Press brake punch holders are levelled by wedges on a 5° slope. This screw pushes and pulls one wedge and is set from the front. Depths are in mm behind the front face of the plate that carries it.
- Plate: 13 thick, M16×2 through hole, core Ø14. The screw enters from the front. A scale of 36 ticks surrounds the hole.
- Wedge at zero setting: front face at 14; a slot 10 wide leads to a T-slot 14.4 wide, from 17.9 to 21.1.
- Travel from there: 3 inward, 0.8 outward.
- Height steps of 0.01 or finer.
- Tool: 8 mm hexagon key. A hand may put 300 N on it at 100 mm with the wedge against its end stop.
- The setting must survive a shaking ram, oil and scale.
- Quantity: 3,000 a year.

One tick moves the wedge 2 / 36 mm, and the height by 2 x tan 5° / 36 = 0.005 mm, half the step asked for. A dot in the screw's face is read against the scale.

The screw has to enter through its own thread, so the collar is 13.4 mm across and passes the 14 mm core. It is 3 mm thick in a 3.2 mm slot. The 9 mm neck is the weak section: 30 N m at a torque factor of 0.2 pulls with 30 / (0.2 x 0.016) = 9.4 kN, or 147 MPa on 64 mm² before bending. Tempered 42CrMo4 leaves room for both and keeps the socket's corners sound. All but the socket, dot and cross hole is turned.

The thread is 12 mm long and flush at zero setting. The socket is 5 mm deep with 1 mm of chip room below, which leaves 6 mm before the neck.

A radial hole, 3.1 mm across and 7.5 mm behind the face, takes a nylon plug that brakes the thread. It stays inside the plate over the whole travel.

The model, in CadQuery:

```python
"""Dial screw."""

import math

import cadquery as cq

PITCH = {2.5: 0.45, 3: 0.5, 5: 0.8, 10: 1.5, 16: 2, 18: 4, 27: 1.5}
CHIP_ROOM = 1  # under a broached socket
DIAL, DIAL_L, DIAL_SOCKET, DIAL_SOCKET_DEPTH = 16, 12, 8, 5
DIAL_NECK_D, COLLAR_AT, COLLAR_D, COLLAR_T = 9, 18, 13.4, 3  # the collar pushes and pulls the wedge
PLUG_AT = 7.5
PLUG_HOLE = 3.1
PLUG_DEPTH = 2.65
INDEX_R, INDEX_D, INDEX_DEPTH = 5.4, 1.2, 0.5  # the dot by which a dial is read
PLUG_PLANE = cq.Plane(origin=(0, DIAL / 2, -PLUG_AT), xDir=(1, 0, 0), normal=(0, 1, 0))


def hexagon(across_flats, length):
    return cq.Workplane("XY").polygon(6, across_flats / math.cos(math.pi / 6)).extrude(length)


def lead(d):
    """The chamfer at the start of a thread."""
    return round(0.65 * PITCH[d], 1)


dial = (
    cq.Workplane("XY")
    .circle(DIAL / 2)
    .extrude(-DIAL_L)
    .faces("<Z or >Z")
    .edges()
    .chamfer(lead(DIAL))
    .faces("<Z")
    .workplane()
    .circle(DIAL_NECK_D / 2)
    .extrude(COLLAR_AT - DIAL_L)
    .faces("<Z")
    .workplane()
    .circle(COLLAR_D / 2)
    .extrude(COLLAR_T)
)
dial = (
    dial.cut(hexagon(DIAL_SOCKET, -DIAL_SOCKET_DEPTH))
    .cut(cq.Workplane("XY").circle(DIAL_SOCKET / 2).extrude(-(DIAL_SOCKET_DEPTH + CHIP_ROOM)))
    .cut(cq.Workplane("XY").center(0, INDEX_R).circle(INDEX_D / 2).extrude(-INDEX_DEPTH))
    .cut(cq.Workplane(PLUG_PLANE).circle(PLUG_HOLE / 2).extrude(-PLUG_DEPTH))
)

result = dial
```
